- A hand crank turns this part to draw a nut along and press a paper clamp.
- Datum: outer face of a flanged bush fixed in the housing.
- Bush: 12.05 mm bore, reaching 8 mm inward. The part must stay put endwise in both directions.
- Nut: M12 x 1.75, 20 mm long. It travels between 19 and 82 mm inward. Room ends at 87 mm.
- A slide comes to 11 mm from the datum on the inner side.
- Housing wall: 18.5 mm hole, ending 8 mm outward.
- Crank: 10 mm rod, flattened to 6 mm at its middle, with a 5.2 mm cross hole. Its centre plane lies 24 mm outward.
- Load: 120 N at 54 mm radius, which pulls the nut outward with 2.9 kN. The clamp must hold when the crank is let go.
- Indoors, greased; 3,000 a year.

Tension and torque pass through one slender shaft, so C45 is turned, threaded and zinc-plated. The M12 thread climbs at only 3°, well below its friction angle, so the clamp stays tight when the crank is let go.

A 16 mm collar bears on the bush's face and takes the 2.9 kN. On the inner side a clip in a groove stops the screw moving outward. That 8 mm groove is the weakest section. It sees 58 MPa in tension and at most 64 MPa in torsion, together about 125 MPa, which C45 carries easily.

The collar is 25 mm long and passes through the housing wall. A slot 10.1 mm wide and 4 mm deep across its end holds the flattened crank. The slot's walls carry the torque, so the M5 screw in the collar only keeps the crank seated. The thread starts 13 mm in and runs to the end at 84 mm, covering the nut's whole path.

The part in OpenSCAD (millimetres):

```openscad
// Clamp screw. M12; the crank lies in the slot of the collar, which is tapped M5.

$fn = 96;

SCREW_D = 12;
SCREW_L = 84;
BUSH_L = 8;
CLIP_D = 8;
CLIP_AT = BUSH_L + 0.3;
// lengths from the bush's face
COLLAR_D = 16;
COLLAR_L = 25;
CRANK_AT = 24;
ROD_D = 10;
FLAT_T = 6;

r = SCREW_D / 2;
c = COLLAR_D / 2;
top = COLLAR_L;
eps = 0.01;

module screw() {
    rotate_extrude()
        polygon([
            [0, -SCREW_L], [r - 1.2, -SCREW_L], [r, 1.2 - SCREW_L],
            [r, -CLIP_AT - 1.05], [CLIP_D / 2, -CLIP_AT - 1.05], [CLIP_D / 2, -CLIP_AT],
            [r, -CLIP_AT], [r, 0], [c, 0], [c, top],
            [2.5, top], [2.5, top - 12.5], [2.1, top - 12.5], [2.1, top - 15], [0, top - 16.3],
        ]);
}

module slot() {
    translate([-c - eps, -(ROD_D + 0.1) / 2, CRANK_AT - FLAT_T / 2])
        cube([COLLAR_D + 2 * eps, ROD_D + 0.1, ROD_D]);
}

difference() {
    screw();
    slot();
}
```
